This corner piece ties a folding rotor arm to a drone's frame. Datum: the arm's axis at the contact face, with X out along the arm, Y across toward the fold pin and Z along the pin.

- Arm: flat face at X 0. Its knuckle, 58 mm high with flanges and 14.5 mm in radius, turns on a 12 × 100 mm pin at Y 36.
- Cables: a 38 mm round way along X at Y −4.
- Latch: hook plate from Y −47 to −55. Its catch has a 10 mm shoulder screw (M8) at X −16. A 6.5 × 18 mm sensor sits at X −29, 10 mm above the middle.
- Beams, 30 × 70 mm boxes: u lies 36° from X toward Y, and v is square to it. The crossbeam's outer face is at v −2 and its end at u −63. The side beam's outer face is at u −10; it crosses mid-height at v 105, tilted by 25°.
- Leg plate underneath: M6 at (−8, 20), (−32, 20), (−32, −36).

The rotor lifts 660 N at X 845. We need 4,000 a year, for left and right corners.

Nearly everything here runs parallel to the pin, so I extrude the outline in 6061-T6 and saw it to 100 mm, the pin's length. The section already holds the pin's knuckle, a hollow and two 10 mm tongues that lap the outer faces of the beams.

Milling adds what the section can't: a notch 58.2 mm high, which leaves 0.1 mm above and below the arm's knuckle, and the 38 mm cable window.

M8 screws pull each lap together. Two 10 mm dowels, 48 mm apart in holes reamed at assembly, carry the moment. At the crossbeam that is at most 660 N × 779 mm = 514 N m, or 10.7 kN a dowel and 136 MPa in shear.

Both ends are tapped for the leg plate, and there are two sensor holes. Turned over, the same piece therefore serves the opposite corner. It is tumbled, then anodised with threads and reamed holes masked.

The part in build123d (millimetres):

```python
"""Hinge root."""

from collections import namedtuple
from functools import cache
from math import acos, cos, radians, sin, tan
from build123d import *

SIDES = (1, -1)
JOINT_X = 215
SWEEP = 36  # arms, from the cross axis
BEAM_W = 30
BEAM_X = 190
CROSS_V = 13
ROOT_H, ROOT_DEPTH, ROOT_SIDE, TONGUE = 100, 40, 46.5, 10
CROSS_TONGUE_X, SIDE_TONGUE_V = 88, 136
CROSS_BOLTS = [(x, z) for x in (100, 140) for z in (-22, 22)]
SIDE_BOLT_V = 105
SIDE_BOLTS = [(SIDE_BOLT_V + v, z) for v in (-19, 19) for z in (-16, 16)]
LAP_PIN_D = 10
CROSS_PINS = [(120, z) for z in (-24, 24)]
SIDE_PINS = [(SIDE_BOLT_V, z) for z in (-24, 24)]
WINDOW_D, WINDOW_Y = 38, -4
PIN_Y = 36
PIN_D = 12
KNUCKLE_R = 13
NOTCH_X, NOTCH_Y, NOTCH_HALF, NOTCH_R = -16, 20, 29.1, 5.5
CATCH_X = -16
LATCH_PIN_D = 10
CATCH_L = 9
CATCH_HEAD = 4
CATCH_SCREW_L = 20
SENSOR_X, SENSOR_Z, SENSOR_D, SENSOR_L = -29, 10, 6.5, 18  # under the tip of the shut hook
LEG_PORTS = [(-8, 20), (-32, 20), (-32, -36)]
PITCH = {3: 0.5, 4: 0.7, 5: 0.8, 6: 1, 8: 1.25, 10: 1.5, 12: 1.75}
Y = Vector(0, 1, 0)
Z = Vector(0, 0, 1)
CUT = Mode.SUBTRACT
Bore = namedtuple("Bore", "at along d depth tap thread ream pitch sink", defaults=(0, 0, 0, 0, 0))


def tapped(at, along, size, thread, depth=None):
    return Bore(at, along, round(size - PITCH[size] + 0.01, 1), depth or thread + 2.5 * PITCH[size], size, thread)


def reamed(at, along, size, depth, lead_in=0):
    return Bore(at, along, round(size - (0.2 if size < 13 else 0.5), 1), depth, ream=size, sink=lead_in and size + 2 * lead_in)


def drill(holes):
    """Cuts holes, each with its drill point, into the piece that is being built."""
    tools = []
    for hole in holes:
        r = (hole.ream or hole.d) / 2
        mouth = [(hole.tap / 2, 0), (hole.tap / 2, hole.thread), (r, hole.thread)] if hole.tap else [(r, 0)]
        if hole.sink:
            mouth = [(hole.sink / 2, 0), (r, hole.sink / 2 - r)]
        tool = Solid.revolve(Plane.XZ * outline([(0, 0), *mouth, (r, hole.depth), (0, hole.depth + 0.6 * r)]), 360, Axis.Z)
        tools.append(Plane(hole.at, z_dir=hole.along) * tool)
    add(tools, mode=CUT)


def outline(corners):
    """A flat face through corners (x, y) or (x, y, radius)."""
    points, turns = [Vector(c[0], c[1]) for c in corners], []
    for k, corner in enumerate(corners):
        here, radius = points[k], corner[2] if len(corner) > 2 else 0
        back, on = (points[k - 1] - here).normalized(), (points[(k + 1) % len(points)] - here).normalized()
        half = acos(max(-1, min(1, back.dot(on)))) / 2
        leg = radius / tan(half) if radius else 0
        turns.append((here + back * leg, here + (back + on).normalized() * (radius / sin(half) - radius) if radius else None, here + on * leg))
    edges = []
    for (start, middle, end), following in zip(turns, turns[1:] + turns[:1]):
        if middle is not None:
            edges.append(Edge.make_three_point_arc(start, middle, end))
        if (following[0] - end).length > 1e-5:
            edges.append(Edge.make_line(end, following[0]))
    face = Face(Wire(edges))
    return face if face.normal_at().Z > 0 else Face(Wire([e.reversed() for e in edges[::-1]]))


def rectangle(x0, x1, y0, y1, radius=0):
    return [(x0, y0, radius), (x1, y0, radius), (x1, y1, radius), (x0, y1, radius)]


def raise_up(corners, z0, z1, draft=0, mode=Mode.ADD, plane=Plane.XY, at=(Location(),)):
    """Extrudes an outline from z0 to z1, once for each place; with draft it narrows on the way."""
    faces = [place * (plane.offset(z0) * outline(corners)) for place in at]
    extrude([face if z1 > z0 else -face for face in faces], abs(z1 - z0), taper=draft, mode=mode)


COS, SIN = cos(radians(SWEEP)), sin(radians(SWEEP))
BEAM_OUT = BEAM_X + BEAM_W / 2
CROSS_OUT = CROSS_V - BEAM_W / 2


def in_plan(x, v):
    """A point of the arms' plane in the fold joint's coordinates."""
    return (x - JOINT_X) * COS - v * SIN, (x - JOINT_X) * SIN + v * COS


ROOT_OUTLINE = [
    (0, -ROOT_SIDE, 2), (0, PIN_Y - KNUCKLE_R), (KNUCKLE_R, PIN_Y - KNUCKLE_R, KNUCKLE_R), (KNUCKLE_R, PIN_Y + KNUCKLE_R, KNUCKLE_R), (-6, PIN_Y + KNUCKLE_R, KNUCKLE_R),
    (*in_plan(BEAM_OUT + TONGUE, 50), 6), (*in_plan(BEAM_OUT + TONGUE, SIDE_TONGUE_V), 2), (*in_plan(BEAM_OUT, SIDE_TONGUE_V), 2),
    (-ROOT_DEPTH, (BEAM_OUT - JOINT_X + ROOT_DEPTH * COS) / SIN, 3), (-ROOT_DEPTH, (CROSS_OUT - ROOT_DEPTH * SIN) / COS, 6),
    (*in_plan(CROSS_TONGUE_X, CROSS_OUT), 2), (*in_plan(CROSS_TONGUE_X, CROSS_OUT - TONGUE), 2), ((TONGUE - CROSS_OUT - ROOT_SIDE * COS) / SIN, -ROOT_SIDE, 6)]
ROOT_VOID = rectangle(-34, -7, -28, 13, 5)
ROOT_NOTCH = rectangle(NOTCH_Y, 70, -NOTCH_HALF, NOTCH_HALF, NOTCH_R)
CATCH_SUNK = CATCH_SCREW_L - CATCH_L - CATCH_HEAD
ROOT_HOLES = [
    reamed((0, PIN_Y, ROOT_H / 2), -Z, PIN_D, ROOT_H + 1, 0.5),
    Bore((0, PIN_Y, -ROOT_H / 2), Z, PIN_D - 0.2, 2, sink=PIN_D + 1),
    *[reamed((*in_plan(x, CROSS_OUT - TONGUE), z), (-SIN, COS, 0), LAP_PIN_D, TONGUE + 2, 0.5) for x, z in CROSS_PINS],
    *[reamed((*in_plan(BEAM_OUT + TONGUE, v), z), (-COS, -SIN, 0), LAP_PIN_D, TONGUE + 2, 0.5) for v, z in SIDE_PINS],
    *[Bore((SENSOR_X, -ROOT_SIDE, side * SENSOR_Z), Y, SENSOR_D + 0.1, SENSOR_L + 3) for side in SIDES],
    reamed((CATCH_X, -ROOT_SIDE, 0), Y, LATCH_PIN_D, CATCH_SUNK + 1),
    tapped((CATCH_X, -ROOT_SIDE, 0), Y, 8, 22.5, 24),
    *[tapped((*in_plan(x, CROSS_OUT - TONGUE), z), (-SIN, COS, 0), 8, TONGUE + 2.5) for x, z in CROSS_BOLTS],
    *[tapped((*in_plan(BEAM_OUT + TONGUE, v), z), (-COS, -SIN, 0), 8, TONGUE + 2.5) for v, z in SIDE_BOLTS],
    *[tapped((x, y, side * ROOT_H / 2), -Z * side, 6, 14, 17) for x, y in LEG_PORTS for side in SIDES]]


@cache
def make_hinge_root():
    with BuildPart() as root:
        raise_up(ROOT_OUTLINE, -ROOT_H / 2, ROOT_H / 2)
        raise_up(ROOT_VOID, -ROOT_H, ROOT_H, mode=CUT)
        raise_up(ROOT_NOTCH, NOTCH_X, 2 * KNUCKLE_R, mode=CUT, plane=Plane.YZ)
        with BuildSketch(Plane.YZ), Locations((WINDOW_Y, 0)):
            Circle(WINDOW_D / 2)
        extrude(amount=-ROOT_DEPTH - 1, mode=CUT)
        drill(ROOT_HOLES)
    return root.part


result = make_hinge_root()
```
